When a robot's joint overruns, this part strikes a polyurethane buffer and ends the travel. One hangs under each of two moving aluminium castings.

Interfaces, from the casting's flat underside, downward in mm:
- A seat 18 across and 6.5 deep, with an M10 thread on its centre line.
- The buffers lie between 14 and 26 below the face at one joint, and between 9 and 25 at the other. They will be hollowed or set to suit this part.
- At the first joint a fixed surface passes 26 below the face.

Load: a blow of about 7 kN, square to the axis and centred 17.5 below the face, at half speed with full payload. It may come from either side. The part must be replaceable after a crash without harm to the casting, and it stays in sight unpainted. 800 a year.

A blow can come from either side, so the post is round, and so it is turned. Drawn brass C360 cuts fast and needs no coating where it shows.

The body is 24 mm across and 21 long. It covers 7 mm of the first buffer's height and stays 5 mm clear of the fixed surface. A spigot of 17.97 x 6 mm fits the seat and takes the 7 kN as shear, so the screw is not sheared. One M10 cap screw holds the post, its head sunk 10 mm and so flush.

The moment is 7 kN x 17.5 mm = 123 N m. At the root, a tube of 24 over 11 mm, that is 123,000 / 1,297 = 95 MPa, against about 300 at yield.

The joint is the weaker point. With 20 kN of preload the post's shoulder starts to lift at about 98 N m, so a full blow opens it for an instant. The screw should be checked afterwards.

The model, in FreeCAD:

```python
"""Stop post, drawn upside down: z = 0 is the casting's underside, and +z points down from it."""

import FreeCAD as App
import Part
from FreeCAD import Vector

FIT = 0.03  # comes off a spigot that slides into its seat
LEAD_IN = 0.5
CLEAR = {3: 3.4, 4: 4.5, 5: 5.5, 10: 11}
COUNTERBORE = {3: 6, 4: 8, 5: 10, 10: 17}
POST_D = 24
POST_H = 21
POST_SCREW = 10
POST_SEAT = 11
POST_SPIGOT = 18
POST_SPIGOT_H = 6


def section(points):
    """A half section, as (radius, z), to revolve."""
    corners = [Vector(r, 0, z) for r, z in points]
    return Part.Face(Part.makePolygon(corners + corners[:1]))


def steps(*bands, way=1):
    """The outline of a turned face as (radius, z), rising in z, from bands (diameter, z0, z1). Every edge that stands out is chamfered; way is -1 for a bore.
    A band that begins with a cone adds the cone's height and length."""
    points = []
    for k, (d, z0, z1, *cone) in enumerate(bands):
        r, (rise, run) = d / 2, cone or (LEAD_IN, LEAD_IN)
        low = k == 0 or way * (d - bands[k - 1][0]) > 3 * LEAD_IN
        high = k == len(bands) - 1 or way * (d - bands[k + 1][0]) > 3 * LEAD_IN
        points += [(r - way * rise, z0), (r, z0 + run)] if low else [(r, z0)]
        points += [(r, z1 - LEAD_IN), (r - way * LEAD_IN, z1)] if high else [(r, z1)]
    return points


def turned(outside, inside=None):
    """The half section between an outside and a bore, each given as bands."""
    bore = steps(*inside, way=-1) if inside else [(0, outside[0][1]), (0, outside[-1][2])]
    return section(steps(*outside) + bore[::-1])


POST_TURNED = [(POST_SPIGOT - FIT, -POST_SPIGOT_H, 0), (POST_D, 0, POST_H)], [(CLEAR[POST_SCREW], -POST_SPIGOT_H, POST_SEAT), (COUNTERBORE[POST_SCREW], POST_SEAT, POST_H)]

post = turned(*POST_TURNED).revolve(Vector(0, 0, 0), Vector(0, 0, 1), 360)

result = post
Part.show(result)
```
